Four legs hold a welding robot of about 150 kg above the floor, and this is one of them; 2,000 are needed a year. It stands upright between a foot plate and a top plate 458 mm apart, both welded to it, and two 40 mm square rails meet it at right angles, centred on its axis 130 mm above the foot plate. The foot plate reaches 40 mm from the leg's axis on the two inner sides, and the weld needs room there too; when the robot hits its end stop the leg takes 3.3 kN sideways at its top, in any direction, besides about 3 kN of compression.

The sideways blow decides the section, since 3 kN of compression is only a few MPa in any tube of this size. I choose square tube in S235: it welds well, and its flat faces take the rails with a plain square cut.

With 60 × 60 × 4 mm, the leg taken as a cantilever sees 3.3 kN × 458 mm = 1.51 kN m. The second moment is about 440,000 mm⁴ and the rounded corner lies 39 mm out, so the stress is about 135 MPa, under 60% of yield. The tube leaves 10 mm of foot plate for the weld on the inner sides.

It is sawn square to 458 mm. Both ends are closed by welding, so a 5 mm hole in one face at mid-length lets the hot air out.

The part in CadQuery (millimetres):

```python
"""Stand leg."""

import cadquery as cq

FOOT_Z = 500
STAND_T = 12
STAND_FOOT_T = 10
STAND_VENT = 5
ADAPTER_T = 20
STAND_Z = FOOT_Z - ADAPTER_T
LEG_L = STAND_Z - STAND_T - STAND_FOOT_T

size = 60
wall = 4
length = LEG_L

bore = (
    cq.Workplane("XY")
    .rect(size - 2 * wall, size - 2 * wall)
    .extrude(length)
    .edges("|Z")
    .fillet(wall)
)
vent = (
    cq.Workplane("YZ", origin=(size / 2, 0, length / 2))
    .circle(STAND_VENT / 2)
    .extrude(-wall)
)

tube = (
    cq.Workplane("XY")
    .rect(size, size)
    .extrude(length)
    .edges("|Z")
    .fillet(2 * wall)
    .cut(bore)
    .cut(vent)  # vent for welding
)

result = tube
```
